A cryopump's thin copper shield is screwed up against a cold copper station, with soft indium foil between them. This part lies under the screw heads and must press the whole joint evenly, as heat crosses only where the faces touch.

- Shield: 1.21 mm soft copper with a 56 mm centre hole.
- Joint face: 64 to 84 mm across.
- Six M4 screws, 12 mm long, on a 74 mm circle, the first at 30 degrees, with 9 mm spring washers. The station's threads are 8 mm deep.
- Fitted from below, over a cold stage 50 mm across.
- Two sensor leads, already fixed at both ends, pass 36 mm from the axis at 180 degrees, through a 12 mm notch in the shield centred 32.5 mm out.
- High vacuum, from 65 K to 70 °C.
- 600 a year.

Six screws 37 mm apart would dimple soft 1.21 mm copper and leave the foil loose between them. A stiff flat ring spreads their force. No heat has to pass through it, so I choose 304 for stiffness rather than copper.

It is 3.04 mm thick. Compared with the shield's own sheet, width for width, that is (3.04 / 1.21)³ x 193 / 117 = 26 times as stiff. The screws still enter the station by about 7 mm.

The outside is 86 mm, 1 mm beyond the joint face all round, so the foil is pressed right to its edge. The 56 mm hole matches the shield's and passes the cold stage with 3 mm to spare.

A 12 mm notch, in line with the shield's, opens into the centre hole, because the leads cannot be threaded through a closed one. Outside it 4.5 mm of metal keeps the ring whole. The outline is laser cut from sheet and tumbled to take off burrs.

CAD program (CadQuery, mm):

```python
"""Shield ring."""

import cadquery as cq

M4 = (4, 0.7)
CLEAR = {M4: 4.5}
STATION_1_PCD = 74
SHIELD_HOLE = 56
WIRE_NOTCH = 12
WIRE_NOTCH_AT = (-32.5, 0)
CLAMP_T = 3.04
SHIELD_RING = (86, SHIELD_HOLE)


def sleeve(d, bore, length):
    return cq.Workplane("XY").circle(d / 2).circle(bore / 2).extrude(length)


def shield_holes(body):
    """The screw holes, and a notch that slides over the sensor leads."""
    return (
        body.faces(">Z")
        .workplane(origin=(0, 0, 0))
        .polarArray(STATION_1_PCD / 2, 30, 360, 6)
        .hole(CLEAR[M4])
        .pushPoints([WIRE_NOTCH_AT])
        .hole(WIRE_NOTCH)
    )


def shield_washer(d, bore, thickness):
    return shield_holes(sleeve(d, bore, thickness))


result = shield_washer(*SHIELD_RING, CLAMP_T)
```
